Job: carry four battery packs, 2.55 kg each, in the nose of a drone. One per aircraft, 60 a year. Datum: nose tip and fuselage axis, x aft, z up; the packs stand on z -58.

- **Packs:** 210 x 90 mm, two side by side and two high, from x 216 to 426.
- **Straps:** two, 25 mm wide, round packs and floor at x 275 and 370.
- **End stops:** 4 mm plates across the bay at x 210 and 432, each with two feet 30 mm wide at y ±40.
- **Frames:** 4 mm thick at x 148 and 436, with slots 30.3 x 4.3 mm at y ±40 in front and y ±96 behind.
- **Skin inside:** about 73, 92, 114 and 124 mm from the centreline at x 150, 200, 320 and 434.
- **Support below:** a keel along y 0.

Design for 4 g, damp, and -20 to 45 °C.

At 4 g each side carries 5.1 kg x 39 m/s² = 200 N between keel and skin. A flat plate with slots is enough, so this is 4 mm plywood, cut by laser and sealed against damp. It is light and bonds well along its edges.

The outline follows the inside of the skin, so both long edges can be bonded to it. Tenons 30 mm wide enter the two frames, and matching slots take the feet of the stops. These joints place everything without a jig.

Strap slots of 29 x 4 mm begin where the packs end, 90 mm from the centreline, so the straps pull straight down.

Six windows of 30 x 52 mm save weight. With them, 200 N over a 110 mm span gives about 9 MPa in the remaining wood, well below what plywood bears.

CAD program (CadQuery, mm):

```python
"""Pack floor. x and y run from the brief's datum; z = 0 is the middle of the plate, which lies at z -60 in the aircraft."""

import math
import cadquery as cq

SIDES = (-1, 1)
GLUE = 0.15  # bond line
SEAM = 0.09  # each half of a shell stands so far off its parting plane
PLAY = 0.3  # across a socket that something is bonded in
PLY = 4
FOAM = 4
HULL_ROWS = (
    (0, 0, 0, 0, 0, 2, 2),
    (10, 28, 28, -26, 0, 2, 2),
    (40, 56, 60, -48, 0, 2, 2.1),
    (100, 87, 97, -71, 0, 2.1, 2.3),
    (200, 114, 127, -92, 0, 2.3, 2.6),
    (320, 130, 142, -108, 0, 2.3, 2.6),
    (470, 139, 146, -122, 0, 2.3, 2.6),
    (620, 140, 143, -130, 0, 2.3, 2.6),
    (800, 134, 133, -132, 0, 2.3, 2.5),
    (1000, 116, 112, -118, 0, 2.3, 2.4),
    (1200, 88, 88, -91, 0, 2.2, 2.2),
    (1400, 61, 62, -55, 0, 2.1, 2.1),
    (1600, 45, 44, -39, 0, 2, 2),
    (1780, 35, 35, -35, 0, 2, 2),
    (1840, 32, 32, -32, 0, 2, 2),
)
WALL = 2
ROOM, DRAFT = WALL + GLUE, 0.025  # the halves lean in from their seam
PLUG_FRAME_X = 148
BAY_FRAME_X = (436, 798)
PACK_FLOOR_Z = -58
TENON = 30
TENON_Y = 40
FLOOR_TENON_Y = 96
PACK, PACK_X, PACK_GAP = (210, 90, 70), 321, 0.3
STRAP_X = (275, 370)
STRAP_W = 25
STRAP_SLOT = 4
STOP_X = [PACK_X + k * ((PACK[0] + PLY) / 2 + FOAM) for k in SIDES]


def steps(first, last, count):
    return [first + (last - first) * k / (count - 1) for k in range(count)]


def solve(gap, low, high):
    """Where gap changes its sign between low and high."""
    for _ in range(26):
        middle = (low + high) / 2
        low, high = (middle, high) if (gap(middle) > 0) == (gap(low) > 0) else (low, middle)
    return low


def blend(rows, x):
    """The row at x, on curves that pass through the rows and never overshoot them. A body that starts in a point gets a round nose."""
    warp = (lambda v: math.sqrt(max(v - rows[0][0], 0))) if rows[0][1] == 0 else (lambda v: v)
    knots = [warp(r[0]) for r in rows]
    k = min(max(sum(knot <= warp(x) for knot in knots) - 1, 0), len(rows) - 2)
    h = knots[k + 1] - knots[k]
    t = (warp(x) - knots[k]) / h

    def slope(j, i):
        p, q = ((rows[m + 1][i] - rows[m][i]) / (knots[m + 1] - knots[m]) for m in (max(j - 1, 0), min(j, len(rows) - 2)))
        return 2 * p * q / (p + q) if p * q > 0 else 0

    return [(1 + 2 * t) * (1 - t) ** 2 * rows[k][i] + t * t * (3 - 2 * t) * rows[k + 1][i] + h * t * (1 - t) * ((1 - t) * slope(k, i) - t * slope(k + 1, i)) for i in range(1, 7)]


def oval_point(rows, x, angle, inset=0):
    """The point at that angle from the top, toward +y, and so far under the skin."""

    def radius(x, angle):
        half, top, bottom, mid, above, below = blend(rows, x)
        s, c = math.sin(math.radians(angle)), math.cos(math.radians(angle))
        high, n = (top - mid, above) if c > 0 else (mid - bottom, below)
        return (abs(s / half) ** n + ((abs(c) + DRAFT * abs(s)) / high) ** n) ** (-1 / n)

    r = radius(x, angle)
    if inset:
        r -= inset * math.hypot(1, radius(x + 0.5, angle) - radius(x - 0.5, angle), math.degrees(radius(x, angle + 0.5) - radius(x, angle - 0.5)) / r)
    return cq.Vector(x, r * math.sin(math.radians(angle)), blend(rows, x)[3] + r * math.cos(math.radians(angle)))


def hull_point(x, angle, inset=0):
    return oval_point(HULL_ROWS, x, angle, inset)


def hull_width(x, z, inset=ROOM):
    return hull_point(x, solve(lambda a: hull_point(x, a, inset).z - z, 0, 180), inset).y


def floor_outline(first, last, top):
    """What fits along the fuselage at that height."""
    right = [(x, min(hull_width(x, z, ROOM - SEAM / 2) for z in (top, top - PLY))) for x in steps(first, last, 9)]
    left = [(x, -y) for x, y in right]
    return (
        cq.Workplane("XY")
        .moveTo(*left[0])
        .spline(left[1:], includeCurrent=True)
        .lineTo(*right[-1])
        .spline(right[-2::-1], includeCurrent=True)
        .close()
    )


def windows(points, length, width, corner):
    return cq.Workplane("XY").pushPoints(points).box(length, width, PLY).edges("|Z").fillet(corner)


def tenons(points):
    return cq.Workplane("XY").pushPoints(points).box(PLY, TENON, PLY)


def mortises(points):
    return cq.Workplane("XY").pushPoints(points).box(PLY + PLAY, TENON + PLAY, PLY)


edge = PACK[1] + PACK_GAP / 2
floor = (
    floor_outline(PLUG_FRAME_X + PLY / 2, BAY_FRAME_X[0] - PLY / 2, PACK_FLOOR_Z)
    .extrude(PLY / 2, both=True)
    .cut(windows([(x, side * (edge + STRAP_SLOT / 2)) for side in SIDES for x in STRAP_X], STRAP_W + 4, STRAP_SLOT, 1))
    .union(tenons([(x, side * y) for side in SIDES for x, y in ((PLUG_FRAME_X, TENON_Y), (BAY_FRAME_X[0], FLOOR_TENON_Y))]))
    .cut(mortises([(x, side * TENON_Y) for side in SIDES for x in STOP_X]))
    .cut(windows([(x, side * 40) for side in SIDES for x in (243, 322, 402)], 30, 52, 12))
)

result = floor
```
